- Styled ear housing on the left of a toy robot's helmet. It frames a round cap and carries a fin that sweeps up and back.
- Datum: the ear's axis and the floor of the helmet's pocket; heights run outward from that floor.
- Helmet pocket: about 15 mm radius round the ear. It has 3.2 mm holes 7 mm above and below the axis, and a 2.5 mm screw hole on the axis. Round the pocket the helmet rises to 2.4 at most.
- Cap: 10.7 mm radius. Its rim rests at height 7.4, and its central boss, up to 4.8 mm thick, runs down to the pocket floor. One screw from inside the helmet pulls on that boss and must hold both parts.
- The ear must not turn when a child pulls the fin.
- Quantity: 30,000 a year.

One screw has to hold two parts, so the cap clamps the ring. The ring has a cross wall at height 7.6 for the cap's rim, with a 5 mm hole for its boss. Round it stands a collar to 9.4, which leaves the cap 0.3 mm all round and hides its edge. With the wall at 7.4, the ring's foot and the cap's boss would both end at height 0, and a boss moulded 0.1 mm too long would meet the floor first and leave the ring 0.1 mm loose. The wall is therefore 0.2 mm higher: even that boss is still 0.1 mm off the floor when the cap's rim meets the wall, so the screw presses the ring down. The cap itself stays as it is, and sits 0.2 mm further out than the brief's 7.4.

A single central screw would let the ear turn. Two posts therefore run from the cross wall to the pocket floor and continue as 3 mm pegs, 2 mm long, into the helmet's holes. Set 14 mm apart, they have to take the fin's pull.

The outside is 14.3 mm in radius, so it drops into the pocket with room to spare. The fin is 3 mm thick and starts at height 4.2, above the helmet's highest point of 2.4. It has a small window.

It is moulded in coloured ABS with walls of about 1.4 mm, hollow from the helmet side, and needs no painting. A solid fin and collar would be 3 mm and 2.8 mm thick, twice that wall, and likely to show sink marks. Both are therefore cored from the helmet side. The fin is hollow, 1.6 mm deep inside a 1.4 mm rim, and its window opens into the hollow. The collar has a groove 0.8 mm wide, next to the outer wall and up to height 8.

The groove parts the cross wall from the outer wall, so the fin's pull reaches the posts through the collar's inner wall, 1 mm thick at a radius of 11.5 mm. If a child turns the fin with 50 N at its tip, 29 mm from the axis, that wall carries 50 x 29 / 11.5 = 126 N on 72 mm2. That is under 2 MPa in shear, where ABS bears about 23.

The posts are still too weak for that pull. Leaving friction out, each takes 50 x 29 / 14 = 104 N at the pocket floor, 6.2 mm below the cross wall. A post 4.2 mm thick has a section modulus of 7.3 mm3, so it is bent at 104 x 6.2 / 7.3 = 88 MPa, and ABS bears about 40. Before the mould is made, each post needs a rib through it from front to back, 0.8 mm thick and 16 mm long, from the cross wall down to the pocket floor. The rib alone has 0.8 x 16 x 16 / 6 = 34 mm3, which brings the stress down to 19 MPa, and the cap hides any sink mark over it. The model still has the posts without ribs.

CAD program (OpenSCAD, mm):

```openscad
/*
Ear ring left, drawn in the robot's frame: x points outward from the helmet, y to the back and z up.

The ear's axis lies at y = 4, z = 123.8, and the floor of the helmet's pocket at x = 29.8.
*/

$fn = 96;
eps = 0.01;

LEAST_DRAFT = 0.6;  // degrees
FIN_DRAFT = 3;
WALL = 1.4;
BOSS_D = 4.6;
EAR_AT = [4, 123.8];
EAR_X = 29.8;
EAR_R = 14.3;
EAR_H = 9.4;
EAR_CAP_R = 10.7;
CLAMP_GAP = 0.2;  // left under the cap's boss, so that the screw clamps the ring
EAR_PEGS = [[4, 116.8], [4, 130.8]];
EAR_PEG_D = 3;
FIN = [[11.5, 134.4], [26.6, 142.5], [28.8, 136.6], [16.6, 120], [12, 124]];
FIN_ROUND = 0.8;
FIN_LOW = 4.2;
FIN_HIGH = 7.2;
FIN_WINDOW = [[18, 134.4], [21, 135.8], [22.6, 132.4], [19, 130.2]];
FIN_CORE = [[12.2, 133.2], [25.8, 140.5], [27.2, 136.8], [15.5, 120.9]];  // leaves the fin a rim as thick as the walls

top = EAR_X + EAR_H;
seat = top - 2 + CLAMP_GAP;

// A convex outline extruded from one level to another, narrowing by its draft.
// A cutter's lip reaches out of its mouth.
module drafted(start, end, draft, lip = 0) {
    way = sign(end - start);
    hull() {
        translate([0, 0, start + way * (eps / 2 - lip)])
            linear_extrude(eps, center = true) children();
        translate([0, 0, end - way * eps / 2])
            linear_extrude(eps, center = true)
                offset(delta = -abs(end - start) * tan(draft)) children();
    }
}

// Clears the ear's round from a fin or its core, widening upward by the draft.
module ear_clearance(r, start, end, draft) {
    translate([EAR_AT[0], EAR_AT[1], start - 2 * eps])
        cylinder(r1 = r - 2 * eps * tan(draft),
                 r2 = r + (end - start + 2 * eps) * tan(draft),
                 h = end - start + 4 * eps);
}

module collar() {
    translate(EAR_AT)
        rotate_extrude()
            polygon([
                [EAR_R - WALL, EAR_X],
                [EAR_R - 0.1, EAR_X],
                [EAR_R, EAR_X + FIN_LOW],
                [EAR_R - 0.1, top - 2],
                [EAR_R - 0.5, top - 2],
                [EAR_R - 0.55, top - 1],
                [EAR_R - 1.6, top],
                [EAR_CAP_R + 0.3, top],
                [EAR_CAP_R + 0.25, seat],
                [0, seat],
                [0, seat - WALL],
                // the last three make the groove that cores the collar
                [EAR_R - 2.35, seat - WALL],
                [EAR_R - 2.3, top - WALL],
                [EAR_R - WALL - 0.15, top - WALL]
            ]);
}

module fin() {
    low = EAR_X + FIN_LOW;
    high = EAR_X + FIN_HIGH;
    difference() {
        drafted(low, high, FIN_DRAFT)
            offset(r = FIN_ROUND) offset(delta = -FIN_ROUND) polygon(FIN);
        ear_clearance(EAR_R - 0.7, low, high, FIN_DRAFT);

        // cored against sink marks
        difference() {
            drafted(low, high - WALL, FIN_DRAFT, eps) polygon(FIN_CORE);
            ear_clearance(EAR_R + 0.1, low, high - WALL, FIN_DRAFT);
        }

        drafted(high, low, FIN_DRAFT, eps) polygon(FIN_WINDOW);
    }
}

module pegs() {
    length = seat - WALL - EAR_X;
    base_r = (EAR_PEG_D + 1.2) / 2;
    for (at = EAR_PEGS) translate(at) {
        translate([0, 0, EAR_X])
            cylinder(r1 = base_r - length * tan(LEAST_DRAFT),
                     r2 = base_r + eps * tan(LEAST_DRAFT),
                     h = length + eps);
        translate([0, 0, EAR_X - 2])
            cylinder(d = EAR_PEG_D, h = 2 + eps);
    }
}

// drawn in y and z, with x as the height
rotate([90, 0, 90])
    difference() {
        union() {
            collar();
            fin();
            pegs();
        }
        translate([EAR_AT[0], EAR_AT[1], seat - WALL - eps])
            cylinder(d = BOSS_D + 0.4, h = WALL + 2 * eps);
    }
```
